Eight of these carry a pipette's tip fittings and slide to a pitch of 9 to 14.2 mm. Coordinates in mm: x and y from the fitting's axis, y along the row, z up from its lower end.

- Rods: 3.97 thick, at x ±6.5, z 32.2. A tip ends 82 below them; play may shift it by 0.2.
- Fitting: shank 4.6 up to z 28, then M4 × 0.75 to z 33; O-ring 3 × 1 at z 25.6. It is often unscrewed, and takes 20 N sideways at z 0.
- Links: two, with 4 mm holes, turn at z 36–37.65 under a 0.6 mm clip for a 3.2 groove.
- Drive: up to 6 N along y, at x 0, z 40.3–41.7.
- Air: a 1.5 mm steel tube enters 3.5 deep from z 41.7; airtight down to the fitting.
- Room: track slot 6.7 wide at z 24–26.4; rack eye 6.44 square at z 26.5–29.

32,000 a year.

A tip hanging 82 mm below the rods magnifies any play, so the carrier needs a long bush, yet at the closest pitch it has only 9 mm. I put a 14 mm bush on one side and a 3.96 mm eye on the other, and turn every second carrier round. Bush and eye then share 18 mm of rod. With 0.03 mm of play the tip's end shifts 0.03/14 × 82 = 0.18 mm.

The drive acts about 11 mm from the bush's axis, so it would jam only above a friction of 14/(2 × 11) = 0.64.

The tower is 6.4 mm square, to pass the rack's eye. A 20 N knock gives 20 × 28 / 36 mm³ = 16 MPa at the fitting's seat. The plain bore of 4.65 mm squeezes the O-ring by 17.5%. Above, a 3.98 mm stem carries the links; under the clip's groove 0.8 mm of wall remains round the air tube.

PPS with 40% glass is stiff and keeps its size. After moulding, bush and eye are reamed, the stem is turned and the thread tapped.

CAD program (build123d, mm):

```python
"""Carrier. A long bush on one rod keeps it upright, and an eye on the other from rolling. Every second one is turned round, so that they nest; closed, bush meets eye."""

from build123d import *

PITCH_CLOSED = 9
GUIDE_D = 4
GUIDE_X = 6.5
GUIDE_Z = 32.2
PIVOT_PLAY = 0.02
CARRIER_Z, TOWER, BUSH_D, BUSH_L = 20, 6.4, 6.2, 14
EYE_L = 2 * (PITCH_CLOSED - PIVOT_PLAY) - BUSH_L
STEM = 4
STEM_TOP = 41.7
CLIP_GROOVE = 3.2
CLIP_T = 0.6
LINK_T = 0.8
LINK_GAP = 0.05
LINK_Z = 36
CLIP_Z = LINK_Z + 2 * LINK_T + LINK_GAP + 0.15
TUBE = 1.5
AIRWAY = 1
SOCKET_L = 3.5
SHANK = 4.6
FITTING_SEAT = 28
THREAD = 4
THREAD_PITCH = 0.75
THREAD_L = 5
TAP_DEPTH, DRILL_DEPTH = THREAD_L + 1.2, THREAD_L + 2.4


def turned(*profile):
    """A round solid about Z from corners (diameter, z)."""
    return Solid.revolve(Face(Wire.make_polygon([(d / 2, 0, z) for d, z in profile])), 360, Axis.Z)


def both_sides(points):
    return [*points, *((-x, y) for x, y in reversed(points) if x)]


def socket(z):
    """Corners of the socket for a bonded tube, from its mouth at z down to the airway."""
    return [(TUBE + 0.1, z), (TUBE + 0.1, z - SOCKET_L), (AIRWAY, z - SOCKET_L)]


def lengthwise(side):
    """The place of the right (1) or left (-1) guide rod, with its axis along Y."""
    return Pos(side * GUIDE_X, 0, GUIDE_Z) * Rot(-90, 0, 0)


machined = True

stem, bore, end = STEM - PIVOT_PLAY if machined else STEM + 0.3, SHANK + 0.05, FITTING_SEAT + DRILL_DEPTH
core, tapped = THREAD - THREAD_PITCH, FITTING_SEAT + TAP_DEPTH
thread = [(core, end), (core, tapped), (THREAD, tapped), (THREAD, FITTING_SEAT)] if machined else [(core - 0.4, end), (core - 0.2, FITTING_SEAT)]
with BuildPart() as carrier:
    with BuildSketch(Plane.XZ):
        Polygon(*both_sides([(TOWER / 2, CARRIER_Z), (TOWER / 2, LINK_Z)]), align=None)
    extrude(amount=TOWER / 2, both=True, taper=0.6)
    for side, length in ((1, BUSH_L), (-1, EYE_L)):
        with BuildSketch(Plane.XZ):
            with Locations((side * (GUIDE_X - 2), GUIDE_Z)):
                Rectangle(4, BUSH_D - 1)
        extrude(amount=min(length, TOWER) / 2, both=True, taper=0.6)
        ends = [(BUSH_D - 0.01 * length, s * length / 2) for s in (-1, 1)]
        add(lengthwise(side) * turned((0, -length / 2), ends[0], (BUSH_D, 0), ends[1], (0, length / 2)))
        mouth, waist = (GUIDE_D, GUIDE_D) if machined else (GUIDE_D - 0.4, GUIDE_D - 0.6)
        add(lengthwise(side) * turned((0, -8), (mouth, -8), (waist, 0), (mouth, 8), (0, 8)), mode=Mode.SUBTRACT)
    add(turned((0, LINK_Z - 0.5), (stem, LINK_Z - 0.5), (stem, CLIP_Z), (CLIP_GROOVE, CLIP_Z), (CLIP_GROOVE, CLIP_Z + CLIP_T + 0.05),
               (stem, CLIP_Z + CLIP_T + 0.05), (stem, STEM_TOP), (0, STEM_TOP)))
    # the plain bore takes the fitting's bending, and its O-ring
    add(turned((0, STEM_TOP), *socket(STEM_TOP), (AIRWAY, end + 0.7), *thread, (bore, FITTING_SEAT),
               (bore, CARRIER_Z + 0.6), (bore + 0.45, CARRIER_Z - 0.1), (0, CARRIER_Z - 0.1)), mode=Mode.SUBTRACT)

result = carrier.part
```
